A robot's base axis turns 188° each way before it must be stopped, which no fixed stop allows. This part lies loose round a fixed hub of radius 138 mm, 21 high, on a flat shoulder, and is dragged along until it meets a rib. Seen from the axis, the rib points to 0°, is 48 wide, 21 high and ends 166 from the axis, with 10 mm fillets at its root. The part must travel 63° each way. At 180° it holds a steel block, 29 wide at radius 165 and 53 at radius 200, whose buffers pass on 55 kN at radius 182. Cables leave room to radius 208; a dog sweeps 40 above the shoulder and its screw heads 28, and a gear case of radius 140 turns 26 above it. 150 a year.

The crash makes 55 × 0.182 = 10 kN m. Where the part meets the rib, near radius 157, that is about 64 kN. A flat 25 mm plate can be laser cut, all but the finished bore and a pocket for the rib.

The dog's 55 kN and the rib's 64 kN together push the ring sideways with about 111 kN, and the hub has to take this just where a window cut right through for the rib would leave no bore. The ring would hang on the window's two inner corners, and the hub would wedge it open: without friction this makes some 34 kN m beside the block, where a ring of S355 and its band bear about 17 when fully yielded.

So the rib runs in a pocket 15 mm deep in the underside, and 10 mm of plate runs on round the bore. The hub's designer is asked to mill the rib and its fillets down from 21 to 14 mm, which leaves 1 mm above them and makes the top 7 mm of the hub round all the way. This must be agreed before the ring is made, as it does not fit the rib as it stands: 21 mm high, the rib would hold the ring 6 mm off the shoulder and its top 31 mm above it, where the gear case turns at 26. The hub is 21 high, so it meets the lowest 6 mm of the plate over the pocket: 111 kN on 276 by 6 mm, or 67 MPa, which its ductile iron bears. This plate pulls round the hub like a strap, with 64 kN on 965 mm² and some 1.3 kN m of bending, or about 230 MPa. S355 would bear only half as much again, which is little for a bending so roughly estimated, so the plate is S690, which bears three times as much. It is quenched and tempered, so the block is welded in with preheat and a low-hydrogen filler. The contact at the rib is 64 kN on 21 by 14 mm, or 218 MPa, which the plate and the rib's iron both bear.

The bore is 276.5, which leaves 0.25 mm all round, so the ring turns freely if the bore is milled to size after the block is welded in. A laser cut in plate this thick can stray by more than that, and the weld pulls the ring, so the laser leaves 2 mm on the bore. The pocket is milled in the same setting. It opens from the bore to radius 177, so that the 8 mm corners left by a 16 mm cutter begin 2 mm beyond the rib's end. Its flanks are set back by half the rib's width from rays at ±63°, so they meet the rib flat at exactly that travel. Their inner corners are rounded to 11 mm to clear the rib's 10 mm fillets.

Outside the pocket a band 23 mm wide keeps the plate's full thickness, which gives 400 mm overall.

Opposite, a notch takes the block, which is welded in. It is cut to the block's own taper and leaves 27 mm of steel to the bore.

The part in FreeCAD (millimetres):

```python
"""Stop ring."""

import math
import FreeCAD as App
import Part
from FreeCAD import Vector

A1_STOP = 188
STOP_SEAT_D = 276
STOP_RIB_HALF = 24
STOP_RIB_FILLET = 10
STOP_RING_D, STOP_RING_T = 400, 25  # plate of S690
STOP_POCKET_R, STOP_POCKET_H, CUTTER_R = 177, 15, 8  # milled into the underside, over the rib, which must be milled down from 21 to 14 high
CRASH_L = 80
CRASH_ANGLE = 19
NOSE_R = 165
DOG_ANGLE = 55
STOP_TRAVEL = A1_STOP - 180 + DOG_ANGLE


def flank_fillet(circle_r, r):
    """Start, middle and end of the arc from the pocket's flank to a circle about the axis.

    The arc lies inside the pocket for a positive r, outside it for a negative one.
    """
    beside = STOP_RIB_HALF - r
    centre = Vector(math.sqrt((circle_r - r) ** 2 - beside ** 2), beside, 0)
    to_flank = Vector(0, r, 0)
    to_circle = centre * (r / centre.Length)
    to_middle = to_flank + to_circle
    to_middle = to_middle * (abs(r) / to_middle.Length)
    turn = App.Rotation(Vector(0, 0, 1), STOP_TRAVEL)
    return [turn.multVec(centre + v) for v in (to_flank, to_middle, to_circle)]


def nose_outline(outer):
    """Between the nose's flanks, out to that distance from the axis."""
    slant = math.radians(CRASH_ANGLE)
    half = [(-r, r * math.tan(slant) - CRASH_L / 2 / math.cos(slant)) for r in (NOSE_R, outer)]
    return [Vector(x, y, 0) for x, y in half + [(x, -y) for x, y in half[::-1]]]


bore_r = STOP_SEAT_D / 2 + 0.25
rib_corner = flank_fillet(bore_r, -(STOP_RIB_FILLET + 1))
outer_corner = flank_fillet(STOP_POCKET_R, CUTTER_R)

# the bore and the pocket in one outline
bore_angle = math.degrees(math.atan2(rib_corner[2].y, rib_corner[2].x))
edges = [Part.makeCircle(bore_r, Vector(0, 0, 0), Vector(0, 0, 1), bore_angle, 360 - bore_angle)]
for side in (1, -1):
    rib = [Vector(p.x, side * p.y, 0) for p in rib_corner]
    outer = [Vector(p.x, side * p.y, 0) for p in outer_corner]
    edges += [
        Part.Arc(*rib).toShape(),
        Part.LineSegment(rib[0], outer[0]).toShape(),
        Part.Arc(*outer).toShape(),
    ]
end = outer_corner[2]
edges.append(Part.Arc(end, Vector(STOP_POCKET_R, 0, 0), Vector(end.x, -end.y, 0)).toShape())
opening = Part.Face(Part.Wire(Part.sortEdges(edges)[0])).extrude(Vector(0, 0, STOP_POCKET_H))

# above the pocket, the plate runs on round the bore
bore = Part.makeCylinder(bore_r, STOP_RING_T - STOP_POCKET_H, Vector(0, 0, STOP_POCKET_H))

points = nose_outline(STOP_RING_D / 2 + 1)
nose = Part.Face(Part.makePolygon(points + points[:1])).extrude(Vector(0, 0, STOP_RING_T))

ring = Part.makeCylinder(STOP_RING_D / 2, STOP_RING_T)
ring = ring.cut(opening).cut(bore).cut(nose).removeSplitter()

result = ring
Part.show(result)
```
